This is the soft body of a gripper finger between its knuckle and its middle joint, 39 mm further out. It works in sea water and swings 0 to 72 degrees at the knuckle.

All distances run from the knuckle axis along the finger. Two oval tubes, 7.6 x 2.7 mm, begin at 4 mm, one on the centreline and one 3.6 mm to the palm. They carry hot bending plates that load the body with up to 0.35 N m, and water must enter their mouths. A 1 mm sensor lead runs 2.3 mm behind the centreline. A rubber tie ends at 14 mm in ears 14.4 mm across. The next joint's core, 9.6 x 9.2 mm, starts at 24 mm with a head 13 x 6 x 1.5 mm; that joint needs the body to stop by 33 mm. At full curl the root folds into a notch 28 mm wide in the base. Forty are needed a year.

The body must grip softly and hold its inserts, so it is two-part polyurethane rubber, poured round them in a mould. Forty a year don't justify injection tooling.

The main section is up to 25 mm wide and 24 mm thick, which leaves almost 9 mm of rubber beside the tubes to spread the plates' push. On the centreline it ends 31.5 mm from the knuckle, so it laps the next joint's core by 7.5 mm. The core's head and the tie's ears are cast in and lock by shape as well as by bond.

Toward the knuckle the body narrows to a neck 19 mm wide with two ribs round it. The grooves between them let the root fold up. The ribs are 25 mm wide and fit the 28 mm notch.

The root face is cut square at 5.5 mm, so the tubes stand 1.5 mm out of it and their mouths stay open to the water. A 1.1 mm seam ridge runs along both sides.

CAD program (FreeCAD, mm):

```python
"""First phalanx.

The origin is the knuckle axis; x points to the middle of the base, z up. The finger is drawn curled,
so its centreline leaves the knuckle 62 degrees up from -x. The flexor is the plate on the centreline, the extensor the one to the palm.
"""

import math
import FreeCAD as App
import Part
from FreeCAD import Vector

SEGMENTS = (39.02, 23.03, 17.95)  # knuckle to middle joint, to end joint, to the pad
FLEXION = (62, 70, 50)  # how far each zone is curled as drawn
PLATE_ROOT = 5
PLATE_SPACING = 3.6  # flexor to extensor
BEND_RADII = (15, 17.5, 20)  # of the flexor; at full curl neither plate is strained over 4 %
TUBE_BORE_W, TUBE_BORE_H, TUBE_WALL = 7, 2.1, 0.3  # gauge 4 sleeving, held oval by a mandrel while the rubber is cast
CORE_W, CORE_H, CORE_R, CORE_BACK = 9.6, 9.2, 2.5, -3.3  # the rubber round the tubes in a fold; its back lies so far behind the flexor
MIDDLE_CORE = ((0, 24), (1, 11.5))
CORE_HEAD = (13, 6, 1.5)  # across, high, long: it keys that end into the phalanx
TUBE_MOUTH, ROOT_FACE = 4, 5.5  # from the knuckle, along the first link
TUBE_END = 27.5  # from the end joint
SENSOR, SENSOR_TURN = (1.5, 4, 3), -7  # along, across, high; its place on the middle joint's bend, beyond the end of this body
SENSOR_SINK = 0.15  # the sensor is bedded in glue on the flexor's tube
SENSOR_LEAD_D, LEAD_OFF = 1, -2.3  # the lead runs behind the flexor's tube
FIRST_PHALANX = [(-16.5, 7.9, 6.3, 17.8, 12.4), (-20.8, 15.7, 1.7, 24.6, 12.7), (-25.4, 23.4, -4.9, 31.9, 12.2)]
FIRST_PHALANX_FOOT = [(-21, 12), (-14.8, 12), (-8.7, 13.7), (-3.7, 16.2), (1.3, 19.6), (6, 23.4)]
ROOT_NECK = [(-9.6, 0.6, 7.5, 9.6, 9.6), (-12.4, 6.6, 4.6, 17, 9.6), (-14.6, 11.2, 0.9, 20.2, 9.6), (-16.7, 15.6, -2.5, 23.6, 9.6)]
ROOT_RIBS = [
    ([(-10.9, -1.2), (-3, 2.6), (3.8, 7), (7.4, 12.1), (8.6, 16.2)], [(-13.6, 4.6), (-6.8, 7.8), (-0.4, 10.6), (3.4, 16.2), (7.6, 18.2)], 12.6),
    ([(-15.4, 7.1), (-9.8, 8.2), (-3.6, 11.4), (1.8, 15.3), (6.7, 18.2)], [(-16.2, 8.9), (-11.3, 11.4), (-5, 13.9), (0.6, 17.5), (5.8, 19.6)], 12.4)]
SEAM = [(-2.6, 2.4, 13.2), (-5.7, 8, 13.2), (-8.7, 13.6, 13.2), (-11.5, 19.9, 13.2), (-14.2, 26.1, 12.9), (-16.4, 31.4, 12.5), (-16.9, 36.9, 12.3), (-15.8, 41.4, 12.2),
        (-12.6, 45.9, 12.2), (-8.7, 50.6, 11.8), (-4.3, 53.9, 11.3), (1.5, 55.6, 11.4), (8, 55.5, 11.8), (15, 55.2, 11.7), (20.5, 54.9, 10.7), (24.6, 54.6, 8.8), (27.1, 54.1, 5.8), (28.4, 53.6, 2.4)]
SEAM_W = 1.1
OVAL = 2.3  # how full a section is: 2 would be an ellipse
BOOT_W, BOOT_WALL, BOOT_WEB, BOOT_EAR = 11.4, 1.1, 0.8, 1.5
BOOT_BACK, BOOT_H = -0.5, 5  # it follows the flexor's bend
BOOT_TAIL, BOOT_END, WEB_TURN = 15.5, 14, 36  # its ends at the base and along the first link, and how far round the bend its web goes
CORNER_R = 2  # of the core's head
SIDES = (-1, 1)
END_TRIM = 0.002  # taken off the far end, so that skin and seam end in one face


def point(x, z):
    return Vector(x, 0, z)


def heading(angle):
    return point(math.cos(math.radians(angle)), math.sin(math.radians(angle)))


def palmward(angle):
    return heading(angle - 90)


HEADINGS = [180 - sum(FLEXION[:k]) for k in range(4)]  # root and the three links
AXES = [sum((heading(a) * s for a, s in zip(HEADINGS[1:k + 1], SEGMENTS)), Vector()) for k in range(3)]


def across(at, angle):
    """The plane square to a link at a point of it: x runs across the finger, y to its palm."""
    return App.Placement(at, App.Rotation(Vector(0, -1, 0), palmward(angle), heading(angle), "ZXY"))


def on_link(link, along, off=0):
    return AXES[link] + heading(HEADINGS[link + 1]) * along + palmward(HEADINGS[link + 1]) * off


def mitre(k, off):
    return AXES[k] + palmward(HEADINGS[k] - FLEXION[k] / 2) * (off / math.cos(math.radians(FLEXION[k] / 2)))


def course(off, start, end):
    """Corners and radii of the line that runs off to the palm side of the flexor, from the first link to the last."""
    return [on_link(0, start, off), mitre(1, off), mitre(2, off), on_link(2, end, off)], [r - off for r in BEND_RADII[1:]]


def line(a, b):
    return Part.LineSegment(a, b).toShape()


def arc(a, b, c):
    return Part.Arc(a, b, c).toShape()


def spline(points):
    curve = Part.BSplineCurve()
    curve.interpolate(points)
    return curve.toShape()


def bent_line(corners, radii):
    """Straights and arcs through the corners; every bend turns toward the palm."""
    edges, last = [], corners[0]
    for before, corner, after, radius in zip(corners, corners[1:], corners[2:], radii):
        way_in, way_out = (corner - before).normalize(), (after - corner).normalize()
        half_turn = way_in.getAngle(way_out) / 2
        tangent = radius * math.tan(half_turn)
        start, end = corner - way_in * tangent, corner + way_out * tangent
        middle = corner + (way_out - way_in).normalize() * (radius / math.cos(half_turn) - radius)
        edges += [line(last, start), arc(start, middle, end)]
        last = end
    return [*edges, line(last, corners[-1])]


def first_part(bend, share):
    """The first part of an arc."""
    first, last = bend.ParameterRange
    return bend.Curve.toShape(first, first + (last - first) * share)


def root_end(off):
    return mitre(0, off) + point(BEND_RADII[0] * math.tan(math.radians(FLEXION[0] / 2)) + PLATE_ROOT, 0)


def channel(off, end):
    """The line from a plate's root, round all three bends, to a place on the last link."""
    corners, radii = course(off, 0, end)
    return bent_line([root_end(off), mitre(0, off), *corners[1:]], [BEND_RADII[0], *radii])


def prism(outline, half=20):
    """A side outline, drawn right through the finger."""
    return Part.Face(outline).translated(Vector(0, -half, 0)).extrude(Vector(0, 2 * half, 0))


def root_side(along):
    """All that lies on the root's side of a place on the first link."""
    return Part.makeBox(100, 100, 100, Vector(-50, -50, -100)).transformed(across(on_link(0, along), HEADINGS[1]).toMatrix())


def slot(width, height):
    r = height / 2
    x = width / 2 - r
    return Part.Wire([
        line(Vector(-x, -r, 0), Vector(x, -r, 0)), arc(Vector(x, -r, 0), Vector(x + r, 0, 0), Vector(x, r, 0)),
        line(Vector(x, r, 0), Vector(-x, r, 0)), arc(Vector(-x, r, 0), Vector(-x - r, 0, 0), Vector(-x, -r, 0))])


def rectangle(width, height, x, low):
    """A rectangle centred on x, with its low side at low."""
    left, right, high = x - width / 2, x + width / 2, low + height
    return Part.makePolygon([Vector(left, low, 0), Vector(right, low, 0), Vector(right, high, 0), Vector(left, high, 0), Vector(left, low, 0)])


def rounded_rectangle(width, height, radius):
    x, y = width / 2, height / 2
    u, v, k = x - radius, y - radius, radius * (1 - math.sqrt(0.5))
    return Part.Wire([
        line(Vector(-u, -y, 0), Vector(u, -y, 0)), arc(Vector(u, -y, 0), Vector(x - k, k - y, 0), Vector(x, -v, 0)),
        line(Vector(x, -v, 0), Vector(x, v, 0)), arc(Vector(x, v, 0), Vector(x - k, y - k, 0), Vector(u, y, 0)),
        line(Vector(u, y, 0), Vector(-u, y, 0)), arc(Vector(-u, y, 0), Vector(k - x, y - k, 0), Vector(-x, v, 0)),
        line(Vector(-x, v, 0), Vector(-x, -v, 0)), arc(Vector(-x, -v, 0), Vector(k - x, k - y, 0), Vector(-u, -y, 0))])


def sweep(profile, place, edges):
    """A profile drawn in XY, put in its place at the start of a line and swept along it."""
    return Part.Wire(edges).makePipeShell([profile.transformed(place.toMatrix())], True, False)


def loft(sections):
    return Part.makeLoft(sections, True, False, False, 8)


def tube_room(off, wall=TUBE_WALL):
    edges = channel(off, TUBE_END)
    room = sweep(slot(TUBE_BORE_W + 2 * wall, TUBE_BORE_H + 2 * wall), across(root_end(off), HEADINGS[0]), edges)
    return room.cut(root_side(TUBE_MOUTH))


def core_room(start, end):
    """A fold's core between two places, each (link, distance along it), with a head at each end."""
    off = CORE_BACK + CORE_H / 2
    straight, bend = bent_line(*course(off, ROOT_FACE, TUBE_END))[:2]
    first = on_link(*start, off)
    straight = line(first, bend.valueAt(bend.FirstParameter))
    bend = bend.Curve.toShape(bend.FirstParameter, bend.Curve.parameter(on_link(*end, off)))
    last, way_out = bend.valueAt(bend.LastParameter), bend.tangentAt(bend.LastParameter)
    room = sweep(rounded_rectangle(CORE_W, CORE_H, CORE_R), across(first, HEADINGS[1]), [straight, bend])
    for at, angle, way in ((first, HEADINGS[1], 1), (last, math.degrees(math.atan2(way_out.z, way_out.x)), -1)):
        head = Part.Face(rounded_rectangle(*CORE_HEAD[:2], CORNER_R)).extrude(Vector(0, 0, way * CORE_HEAD[2]))
        room = room.fuse(head.transformed(across(at, angle).toMatrix()))
    return room.removeSplitter()


def seat(turn, lift=0):
    """A place on the back of the flexor's tube, so many degrees past the middle joint: x runs along the finger, z outward."""
    angle = HEADINGS[1] - FLEXION[1] / 2 - turn
    centre = mitre(1, BEND_RADII[1])
    return App.Placement(centre - palmward(angle) * (BEND_RADII[1] + TUBE_BORE_H / 2 + TUBE_WALL + lift),
                         App.Rotation(heading(angle), Vector(0, 1, 0), palmward(angle) * -1, "ZXY"))


def oval(a, b, half, widest):
    """A closed section from a to b in the side view, and half wide to the front and to the rear."""
    points = []
    for k in range(16):
        c, s = math.cos(k * math.pi / 8), math.sin(k * math.pi / 8)
        reach = (abs(c) ** OVAL + abs(s) ** OVAL) ** (-1 / OVAL)
        points.append(a + (b - a) * (widest + reach * s * (1 - widest if s > 0 else widest)) + Vector(0, half * reach * c, 0))
    curve = Part.BSplineCurve()
    curve.interpolate(Points=points, PeriodicFlag=True, Parameters=[float(k) for k in range(17)])
    return Part.Wire([curve.toShape()])


def flesh(stations, widest=0.47):
    """Evenly spaced sections on two smooth rails, one along the back and one along the palm."""
    back, palm = [spline([Vector(s[k], s[4], s[k + 1]) for s in stations]) for k in (0, 2)]
    count = 2 * len(stations) - 1
    pairs = zip(back.discretize(count), palm.discretize(count))
    return [oval(point(a.x, a.z), point(b.x, b.z), (a.y + b.y) / 2, widest) for a, b in pairs]


def bezier(*poles):
    curve = Part.BezierCurve()
    curve.setPoles(list(poles))
    return curve.toShape()


def blade(a, b, half):
    """A flat section from a to b in the side view, which thins to a round rim at the front and the rear."""
    rim, way = min((b - a).Length, 0.7 * half), Vector(0, 1, 0)
    flat = way * (half - rim)
    bulge = way * (rim * 4 / 3)
    return Part.Wire([line(a - flat, a + flat), bezier(a + flat, a + flat + bulge, b + flat + bulge, b + flat),
                      line(b + flat, b - flat), bezier(b - flat, b - flat - bulge, a - flat - bulge, a - flat)])


def rib(root_edge, tip_edge, half):
    """Sections of the ring of rubber between two grooves, which is oval in plan."""
    edges = [spline([point(*p) for p in edge]) for edge in (root_edge, tip_edge)]
    steps = [(1 - math.cos(math.radians(angle))) / 2 for angle in range(10, 171, 16)]
    sections = []
    for t in steps:
        a, b = [edge.valueAt(edge.getParameterByLength(edge.Length * t)) for edge in edges]
        sections.append(blade(a, b, half * (1 - abs(2 * t - 1) ** OVAL) ** (1 / OVAL)))
    return sections


def seam(first, last):
    """Sections of the mould seam, a thin web that stands out at both sides and bridges the grooves."""
    sections = []
    for k in range(first, last + 1):
        (x, z, half), before, after = SEAM[k], SEAM[max(k - 1, 0)], SEAM[min(k + 1, len(SEAM) - 1)]
        place = across(point(x, z), math.degrees(math.atan2(after[1] - before[1], after[0] - before[0])))
        sections.append(slot(2 * half, SEAM_W).transformed(place.toMatrix()))
    return sections


def tubes():
    return [tube_room(off) for off in (0, PLATE_SPACING)]


def make_hall_sensor():
    corners, radii = course(LEAD_OFF, ROOT_FACE, 0)
    straight, bend = bent_line(corners[:3], radii[:1])[:2]
    edges = [straight, first_part(bend, 0.5 + SENSOR_TURN / FLEXION[1])]
    lead = sweep(Part.Wire([Part.makeCircle(SENSOR_LEAD_D / 2)]), across(corners[0], HEADINGS[1]), edges)  # three-core lead
    sensor = Part.makeBox(*SENSOR, Vector(-SENSOR[0] / 2, -SENSOR[1] / 2, 0)).transformed(seat(SENSOR_TURN, -SENSOR_SINK).toMatrix())
    return lead.fuse(sensor).cut(tube_room(0))


def boot_line():
    return bent_line([point(BOOT_TAIL, 0), AXES[0], on_link(0, BOOT_END)], BEND_RADII[:1])


def make_root_boot():
    """Two cheeks beside the plates, with an ear at each end, and a web that keeps flexor and extensor apart."""
    edges = boot_line()
    ends = across(point(BOOT_TAIL, 0), HEADINGS[0]), across(on_link(0, BOOT_END), HEADINGS[1])
    web = first_part(edges[1], WEB_TURN / FLEXION[0])
    boot = sweep(rectangle(BOOT_W - BOOT_WALL, BOOT_WEB, 0, (PLATE_SPACING - BOOT_WEB) / 2),
                 across(web.valueAt(web.FirstParameter), HEADINGS[0]), [web])
    for side in SIDES:
        boot = boot.fuse(sweep(rectangle(BOOT_WALL, BOOT_H, side * (BOOT_W - BOOT_WALL) / 2, BOOT_BACK), ends[0], edges))
    for end, way in zip(ends, (1, -1)):
        for side in SIDES:
            ear = Part.Face(rectangle(BOOT_EAR, BOOT_H, side * (BOOT_W + BOOT_EAR) / 2, BOOT_BACK)).extrude(Vector(0, 0, way * BOOT_EAR))
            boot = boot.fuse(ear.transformed(end.toMatrix()))
    return boot.removeSplitter()


def make_first_skin():
    inside = [core_room(*MIDDLE_CORE), *tubes(), make_hall_sensor(), make_root_boot()]
    a, b = point(*FIRST_PHALANX[-1][:2]), point(*FIRST_PHALANX[-1][2:4])
    foot = [point(*p) for p in FIRST_PHALANX_FOOT]
    # wall of the last root groove
    below = Part.makePolygon([foot[-1], point(15, 15), point(0, 0), point(-21, 0), foot[0]])
    skin = loft(flesh(FIRST_PHALANX)).cut(prism(Part.Wire([spline(foot), *below.Edges])))
    skin = skin.fuse(loft(flesh(ROOT_NECK)))
    for edges in ROOT_RIBS:
        skin = skin.fuse(loft(rib(*edges)))
    skin = skin.fuse(loft(seam(0, 5)))
    way = (b - a).normalize()
    outward = point(-way.z, way.x)
    low, high = a - way * 10 - outward * END_TRIM, b + way * 10 - outward * END_TRIM
    beyond = prism(Part.makePolygon([low, high, high + outward * 20, low + outward * 20, low]))
    skin = skin.cut(beyond).cut(root_side(ROOT_FACE))
    return skin.cut([solid for room in inside for solid in room.Solids])


result = make_first_skin()
Part.show(result)
```
